Sizes in mm: x from the unit's front, y from the centre, z from the bed.
- Supports the free end of a slide's ball screw and stops the carriage in a crash: 5.9 kN toward the front, on the screw's axis.
- Screw: axis z 25, 16 diameter, front end at x 5. Its bearing, 10 × 26 × 8, is fixed on it at x 8 to 16, goes in from the front, and must be free to slide as the screw warms.
- Buffer: ring 30 × 20 × 8, front face at x 19, held without glue.
- Base: seat z 16, M5 threads (11, ±22.5), 4 mm pins (10, ±30.5) standing 6 high, driven in from above once the block is on. A channel 36 wide, floor z 4, runs down the middle.
- Rails begin at x 18.5, y 22.5 to 31.5.
- Front plate at x 4.5.
- Cover rests at z 46, M2.5 screws at (9.5, ±15.2).
- Indoors; 400 needed yearly.

The crash force sets the shape. It acts 9 mm above the seat and tips the block about its front edge, 6 mm ahead of the screws, so each M5 sees about 5.9 × 9 / (2 × 6) = 4.4 kN, below the 8.2 kN proof load of an 8.8 screw. I mill the block from 6061-T6 and anodise it.

The bearing's bore is 26 H7 and 11.5 mm deep from the front, which leaves the ring 0.5 mm to slide toward the floor. A warming screw pushes it the other way, toward the open front, where the screw's end has 0.5 mm before the front plate. Round it the block keeps 4 mm of wall and hangs into the base's channel as a keel of 34 mm diameter.

Behind, a peg 20.6 mm in diameter and 3 mm long holds the buffer, whose 20 mm bore is stretched over it. The ring's whole face then stands on metal. The screw passes through a 17 mm hole.

The feet step down outward, to z 27 for the screws and z 22 for the pins. They are 11 mm long and end 2.5 mm before the rails. The flat top carries the cover.

CAD program (CadQuery, mm):

```python
"""Front block. Its front face lies on x = 0."""

import math
import cadquery as cq

WIDTH = 85
SIDE = WIDTH / 2
AXIS_Z = 25  # screw
LEAD_IN = 0.5  # chamfer of seats, bores and spigots
PITCH = {2: 0.4, 2.5: 0.45, 3: 0.5, 4: 0.7, 5: 0.8}  # ISO coarse
M5_CLEAR = 5.5
DRILL_POINT = 140
SEAT_Z = 16  # the base's seat, on which the block's feet stand
POCKET_R = 5.5
ROOF_Z = 46
COVER_SCREW_Y = 15.2
FRONT_COVER_X = 9.5
COVER_THREAD = 7
FLOATING = (10, 26, 8)  # 6000
PEG_D, PEG_BORE, PEG_L = 20.6, 17, 3  # a buffer is stretched over this, and stands with its whole face on metal
FRONT_BLOCK_X, FRONT_BLOCK_L = 5, 14
FRONT_HALF, FRONT_KEEL_D = 18, 34
FRONT_FOOT_L = 11
FRONT_STEPS = [(27, 27), (35, 22)]  # each foot's steps, for its screw and its dowel: out to y, top
FLOAT_DEPTH = 11.5  # leaves the outer ring 0.5 to slide toward the floor
FRONT_FOOT_SCREWS = [(11, side * 22.5) for side in (-1, 1)]
FRONT_DOWELS = [(10, side * 30.5) for side in (-1, 1)]
DOWEL_D = 4
DOWEL_SLIP = 0.03


def core_d(d):
    """Tap drill."""
    return round(d - PITCH[d], 2)


def core_depth(d, thread):
    """Full-diameter depth of the tap drill."""
    return thread + 2 * PITCH[d]


def point_length(d):
    return d / 2 / math.tan(math.radians(DRILL_POINT / 2))


def tapped_hole(d, thread):
    """The room of a blind tapped hole, from z = 0 down."""
    r, deep = core_d(d) / 2, core_depth(d, thread)
    return (
        cq.Workplane("XZ")
        .polyline([(0, 0), (0, -deep - point_length(2 * r)), (r, -deep), (r, -thread), (d / 2, -thread), (d / 2, 0)])
        .close()
        .revolve(360, (0, 0, 0), (0, 1, 0))
        .val()
    )


def front_block_section():
    """Corners of the feet with their steps, up to the roof."""
    half = [(FRONT_HALF, ROOF_Z)]
    inner = FRONT_HALF
    for outer, top in FRONT_STEPS:
        half += [(inner, top), (outer, top)]
        inner = outer
    half.append((inner, SEAT_Z))
    return half + [(-y, z) for y, z in reversed(half)]


# feet and keel
block = (
    cq.Workplane("YZ")
    .polyline(front_block_section())
    .close()
    .extrude(FRONT_BLOCK_L)
    .union(cq.Workplane("YZ", origin=(0, 0, AXIS_Z)).circle(FRONT_KEEL_D / 2).extrude(FRONT_BLOCK_L))
    .edges("|X")
    .edges(cq.selectors.BoxSelector((-1, -FRONT_HALF + 0.1, SEAT_Z - 0.1), (FRONT_BLOCK_L + 1, FRONT_HALF - 0.1, SEAT_Z + 0.1)))
    .fillet(POCKET_R)
)

# the feet stop short of the rails
block = block.cut(
    cq.Workplane("YZ", origin=(FRONT_FOOT_L, 0, ROOF_Z / 2))
    .pushPoints([(side * (FRONT_HALF + SIDE / 2), 0) for side in (-1, 1)])
    .rect(SIDE, ROOF_Z)
    .extrude(FRONT_BLOCK_L)
)

# the seat of a buffer
block = (
    block.union(cq.Workplane("YZ", origin=(FRONT_BLOCK_L, 0, AXIS_Z)).circle(PEG_D / 2).extrude(PEG_L))
    .faces(">X")
    .edges()
    .chamfer(LEAD_IN)
)

# 26 H7 for bearing 6000, which may slide
block = (
    block.copyWorkplane(cq.Workplane("ZY", origin=(0, 0, AXIS_Z)))
    .cboreHole(PEG_BORE, FLOATING[1], FLOAT_DEPTH)
    .faces("<X")
    .edges(cq.selectors.NearestToPointSelector((0, 0, AXIS_Z)))
    .chamfer(LEAD_IN)
)

# foot screws, dowels and cover screws
cover_hole = tapped_hole(2.5, COVER_THREAD)
block = (
    block.copyWorkplane(cq.Workplane("XY", origin=(0, 0, FRONT_STEPS[0][1])))
    .pushPoints([(x - FRONT_BLOCK_X, y) for x, y in FRONT_FOOT_SCREWS])
    .hole(M5_CLEAR)
    .copyWorkplane(cq.Workplane("XY", origin=(0, 0, FRONT_STEPS[1][1])))
    .pushPoints([(x - FRONT_BLOCK_X, y) for x, y in FRONT_DOWELS])
    .cskHole(DOWEL_D + DOWEL_SLIP, DOWEL_D + DOWEL_SLIP + 2 * 0.3, 90)
    .copyWorkplane(cq.Workplane("XY", origin=(0, 0, ROOF_Z)))
    .pushPoints([(FRONT_COVER_X - FRONT_BLOCK_X, side * COVER_SCREW_Y) for side in (-1, 1)])
    .cutEach(lambda loc: cover_hole.moved(loc), True)
)

result = block
```
